Something must stop a rod wiper from being dragged out of an actuator's nose each time the rod extends. The wiper is 26 mm outside and 4 mm wide, and sits in a moulded end cap of 30% glass-filled nylon 6.

In front of it the cap has a recess 27.3 mm in diameter and 1.5 mm deep, measured back from the cap's front face; nothing may stand proud of that face. The wiper's seat opens into the floor of this recess, where a chamfer widens it to 26.6 mm. The 20 mm rod passes through the middle and must never touch this part, though it can lean a little under side load. The pull is only the wiper's friction. Sun, rain and grit, -20 to +65 °C. It need never come out again. We build 20,000 actuators a year, one wiper in each.

Because it never has to come out, the keeper can be a flat ring welded ultrasonically into the cap, with no screws or snaps. That calls for the cap's own material, 30% glass-filled nylon 6, so that the two melt together.

The ring is 27.2 mm outside and 1.5 mm thick, which fills the recess flush. Its rim rests on the ledge round the wiper's seat, about 0.3 mm wide outside the seat's chamfer, where the weld forms. Flat on flat this nylon welds weakly and unevenly, so the ring has a pointed ridge all round under its rim, 0.3 mm wide and 0.3 mm high, on a circle 26.9 mm in diameter. The ridge melts first and lets the ring sink flush, and the seat's chamfer and the gap round the ring have room for the melt. The bore is 22.5 mm. That leaves 1.25 mm all round the rod for lean and grit, and still covers 1.75 mm of the wiper's face. Injection moulding gives the ring in one shot with no later work.

The model, in build123d:

```python
"""Seal keeper. Z = 0 is the rear face, on the ledge once the ridge has melted; the top then lies flush with the cap's front face."""

from build123d import *

KEEPER_D, KEEPER_BORE, KEEPER_T = 27.2, 22.5, 1.5  # welded ring that keeps the seal in
RIDGE_D, RIDGE_W, RIDGE_H = 26.9, 0.3, 0.3  # pointed ridge under the rim, which melts first in the weld


def turned(*points):
    """A solid of revolution about Z from its half section (radius, z)."""
    with BuildPart() as solid:
        with BuildSketch(Plane.XZ):
            Polygon(*points, align=None)
        revolve(axis=Axis.Z)
    return solid.part


def rod(diameter, start, end):
    return turned((0, start), (diameter / 2, start), (diameter / 2, end), (0, end))


with BuildPart() as keeper:
    add(rod(KEEPER_D, 0, KEEPER_T))
    add(rod(KEEPER_BORE, 0, KEEPER_T), mode=Mode.SUBTRACT)
    add(turned(((RIDGE_D - RIDGE_W) / 2, 0), (RIDGE_D / 2, -RIDGE_H), ((RIDGE_D + RIDGE_W) / 2, 0)))

result = keeper.part
```
